Inside a robot forearm, this piece carries the two servos that move the wrist and shuts in the thumb servos below. Datum: wrist axis, x toward the hand, z out of the palm.

- It rests at z = 1.5 on the chassis and on the thumb servos. M2 threads wait at (-61, 29), (-63, -21), (-79, 30.3) and (-95, -29.5).
- The thumb servos' spools rise to z = 5 within |y| = 3.5, from x = -95 to -62. Two of their tendons leave forward at x = -60, at z = 6 and 7.2.
- The wrist servos are 23.2 x 12.1 x 25.3 and lie with shafts to the rear, at z = 10.5: (-94.8, 10) and (-112.4, -9.6). Each has a tab hole at its outer end, y = 29.6 and -29.2. Stall torque is 0.44 N m.
- A bridge over the servos at z = 16.55 needs M2 threads at (-68.5, -13) and (-60.5, 3). It carries a cord roller, centred at (-84.9, -13, 21.3) and loaded with 62 N.
- The cover's side screw enters at (-83.5, -30.3, 11).
- The shell's inside lies at y = -31.5 and 33.5 at x = -85.

20 a year.

The heights decide the plate. A servo 12.1 wide, centred at z = 10.5, has its underside at 4.45, so the plate fills z = 1.5 to 4.45 and touches the servos on both sides. Four screws clamp it down, and the thumb servos need no screws of their own.

Each wrist servo is located by a post in front of its outer tab, with one tapping screw, and by a rib at its front end. The bridge presses on top of both cases, so that single screw does not hold the servo alone.

Two pedestals rise to 16.55, level with the servo tops. The one under the roller's front half is 17.5 mm long and 7 wide, to take the 62 N sideways. Both have bonded M2 inserts, and a small side post has another for the cover.

A slot 7.4 mm wide lets the thumb spools through, and a window in the front pedestal passes their two tendons. The edge follows the shell with 0.3 mm of room. Resin printing makes plate, posts and pedestals in one piece.

CAD program (build123d, mm):

```python
"""Middle insert."""

import math
from bisect import bisect
from functools import cache
from itertools import accumulate
from build123d import *

BOND = 0.1  # play of a journal or seat that stays as printed; too inexact to press, it is bonded or shut in
PLAY = 0.15  # room round a servo in its pocket
RUN = 0.3  # room between printed faces that pass each other
INSERT_D, INSERT_LENGTH = 3.5, 4
INSERT_HOLE = INSERT_D + BOND
M2_CLEAR = 2.4
TAPPING_PILOT = 1.6
PILOT_DEPTH = 6.5
BUS_X = (-6, 17.2)
BUS_HALF = 6.05
BUS_HEIGHT = 25.3
BUS_TAB_Z = (-6.2, -4.7)
BUS_TAB_REACH = 4.4
BUS_HOLES = (-8.4, 19.6)
ARM_ROWS = [(-200, -41, 41, -38, 38, (2.1, 2.1)), (-175, -41, 41, -38, 38, (2.2, 2.2)), (-140, -39, 40, -38, 36, (2.5, 2.5)),
            (-106, -36, 38, -36, 33, (2.8, 3.2)), (-85, -34, 36, -34, 31, (3.2, 4)), (-66, -33, 35, -32, 28, (3.6, 4.2)),
            (-41, -33, 34, -30, 24, (4, 4)), (-12, -33, 33, -29, 21, (4.5, 3.5)), (3, -33, 33, -28, 21, (4.5, 3.5)),
            (15, -28, 28, -27, 21, (4.5, 3.5))]
WALL = 2.5
WRIST_SERVO = {1: (-94.8, 10), -1: (-112.4, -9.6)}  # top of the case and shaft, on the little-finger and the thumb side
WRIST_SERVO_Z = 10.5
TRAY_SCREWS, TOP_SCREWS = ((-61, 29), (-63, -21), (-79, 30.3), (-95, -29.5)), ((-68.5, -13), (-60.5, 3))
TRAY_Z, TOP_Z = (1.5, 4.45), (16.55, 19)
COVER_SIDE_SCREW = (-83.5, -30.3, 11)
ADD, CUT, KEEP = Mode.ADD, Mode.SUBTRACT, Mode.INTERSECT
SIDES = (1, -1)


def both(half):
    return (-half, half)


def on(side, span):
    return tuple(side * v for v in span)


def axis(point, way, x_way=None):
    """A place at point whose z runs along way."""
    return Location(Plane(origin=point, z_dir=way, x_dir=x_way))


def spot(at, *point):
    return (at * Pos(*point)).position


def heading(at, *way):
    return spot(at, *way) - at.position


def block(x, y, z, mode=ADD):
    with Locations(tuple((a + b) / 2 for a, b in (x, y, z))):
        Box(*(abs(b - a) for a, b in (x, y, z)), mode=mode)


def rod(start, end, d, mode=ADD):
    run = Vector(end) - Vector(start)
    with Locations(axis(start, run)):
        Cylinder(d / 2, run.length, align=(Align.CENTER, Align.CENTER, Align.MIN), mode=mode)


def upright(x, y, z, d, mode=ADD):
    rod((x, y, z[0]), (x, y, z[1]), d, mode)


def outline(points, plane=Plane.XY):
    """A polygon of (u, v) or (u, v, corner radius)."""
    with BuildSketch(plane) as sketch:
        turn = sum(a[0] * b[1] - b[0] * a[1] for a, b in zip(points, [*points[1:], points[0]]))
        Polygon(*[p[:2] for p in (points if turn > 0 else points[::-1])], align=None)
        for u, v, radius in (p for p in points if len(p) == 3):
            fillet(sketch.vertices().sort_by_distance((u, v, 0))[0], radius)
    return sketch.sketch


def plan(points, z, mode=ADD, at=Location()):
    """Extrudes an (x, y) outline between two heights."""
    extrude(outline(points, Plane(at * Pos(0, 0, min(z)))), amount=abs(z[1] - z[0]), mode=mode)


def insert_hole(point, way=(0, 0, 1), d=INSERT_HOLE, beyond=2, length=INSERT_LENGTH):
    """The seat of a threaded insert whose mouth faces way, with room for the screw's tip."""
    rod(point, Vector(point) - Vector(way) * length, d, CUT)
    if beyond:
        rod(point, Vector(point) - Vector(way) * (length + beyond), d - 1, CUT)


def section(x, y0, y1, z0, z1, above, below, mid):
    """The outline across x: a superellipse, widest at height mid."""
    y, half, edges = (y0 + y1) / 2, (y1 - y0) / 2, []
    turns = [k * math.pi / 400 for k in range(401)]
    for high, power in ((z1 - mid, above), (z0 - mid, below)):
        rise = [abs(math.sin(t)) ** (2 / power) if 0 < k < 400 else 0 for k, t in enumerate(turns)]
        fine = [Vector(x, y + half * math.copysign(abs(math.cos(t)) ** (2 / power), math.cos(t)), mid + high * r) for t, r in zip(turns, rise)]
        run = [0, *accumulate((b - a).length for a, b in zip(fine, fine[1:]))]
        spots = [(bisect(run, s := run[-1] * k / 12) - 1, s) for k in range(1, 12)]
        points = [fine[0], *(fine[i] + (fine[i + 1] - fine[i]) * ((s - run[i]) / (run[i + 1] - run[i])) for i, s in spots), fine[-1]]
        ways = [Vector(0, 0, way * high).normalized() * (run[-1] / 12) for way in SIDES]
        edges.append(Edge.make_spline(points, ways, parameters=list(range(13)), scale=False))
    return Wire(edges)


def even(rows, count=20):
    """Rows at even steps, on curves that pass through the given ones without overshoot."""
    steps = [math.hypot(b[0] - a[0], max(abs(v - u) for u, v in zip(a[1:5], b[1:5]))) for a, b in zip(rows, rows[1:])]
    rates = [[(v - u) / h for u, v in zip(a, b)] for a, b, h in zip(rows, rows[1:], steps)]
    slopes = [rates[0], *([2 * p * q / (p + q) if p * q > 0 else 0 for p, q in zip(a, b)] for a, b in zip(rates, rates[1:])), rates[-1]]
    out = []
    for i in range(count):
        s, k = i * sum(steps) / (count - 1), 0
        while k < len(steps) - 1 and s > steps[k]:
            s, k = s - steps[k], k + 1
        t, h = s / steps[k], steps[k]
        out.append([(1 + 2 * t) * (1 - t) ** 2 * a + t * (1 - t) ** 2 * h * p + t * t * (3 - 2 * t) * b + t * t * (t - 1) * h * q
                    for a, b, p, q in zip(rows[k], rows[k + 1], slopes[k], slopes[k + 1])])
    return out


def body(rows, wall=0.0, dome=0.0, mid=None, at=Plane.XY):
    """A smooth solid along x through rows, moved in by wall; dome rounds its far end over that length."""
    rows = [(x, y0 + wall, y1 - wall, z0 + wall, z1 - wall, *(n if isinstance(n, tuple) else (n, n)), (z0 + z1) / 2 if mid is None else mid)
            for x, y0, y1, z0, z1, n in rows]
    if dome:
        x, y0, y1, z0, z1, above, below, z = rows.pop()
        rows += [(x - dome + (dome - wall) * math.sqrt(1 - f * f), y0 * f, y1 * f, z + (z0 - z) * f, z + (z1 - z) * f, above, below, z)
                 for f in (1, 0.97, 0.87, 0.7, 0.5, 0.3, 0.15)]
    return Solid.make_loft([at * section(*row) for row in even(rows)])


@cache
def arm_skin(wall=0.0):
    return body(ARM_ROWS, wall, mid=0)


def wrist_servo(side):
    return axis((*WRIST_SERVO[side], WRIST_SERVO_Z), (-1, 0, 0), (0, side, 0))


@cache
def make_middle_insert():
    """Holds the thumb servos down and carries the two wrist servos."""
    with BuildPart() as part:
        plan([(-57.5, 32.5), (WRIST_SERVO[1][0], 34), (WRIST_SERVO[1][0], -2.5), (WRIST_SERVO[-1][0], -2.5), (WRIST_SERVO[-1][0], -32.5), (-57.5, -31)], TRAY_Z)
        for side in SIDES:
            with Locations(wrist_servo(side)):
                down = -heading(wrist_servo(side).inverse(), 0, 0, 1).Y
                block((BUS_X[1] + PLAY, BUS_X[1] + BUS_TAB_REACH), on(down, (BUS_HALF, -3)), (BUS_TAB_Z[0] - 6.5, BUS_TAB_Z[0]))
                upright(BUS_HOLES[1], 0, (BUS_TAB_Z[0] - PILOT_DEPTH, BUS_TAB_Z[0]), TAPPING_PILOT, CUT)
                block((BUS_X[0] + 1, BUS_X[1]), on(down, (BUS_HALF, 0)), (-BUS_HEIGHT - 2, -BUS_HEIGHT - PLAY))
        x, y, z = COVER_SIDE_SCREW
        block((x - 3.4, x + 3.4), (y, y + 7.5), (TRAY_Z[1], z + 3.2))
        add(arm_skin(WALL + RUN), mode=KEEP)
        block((-96, -61.5), both(3.7), TRAY_Z, CUT)
        x, y = TOP_SCREWS[0]  # pedestal under the bridge's cord roller
        plan([(x + u, y + v, 3) for u, v in ((-14, -3.5), (3.5, -3.5), (3.5, 3.5), (-14, 3.5))], (TRAY_Z[1], TOP_Z[0]))
        block((-63.5, -57.5), both(6.5), (TRAY_Z[1], TOP_Z[0]))
        insert_hole(COVER_SIDE_SCREW, (0, -1, 0))
        block((-64, -57), both(3.7), (TRAY_Z[1], 8.5), CUT)  # window of the two upper thumb tendons
        for side in SIDES:
            block((-80, -74), on(side, (17, 23)), TRAY_Z, CUT)
        for x, y in TOP_SCREWS:
            insert_hole((x, y, TOP_Z[0]))
        for x, y in TRAY_SCREWS:
            upright(x, y, TRAY_Z, M2_CLEAR, CUT)
    return part.part


result = make_middle_insert()
```
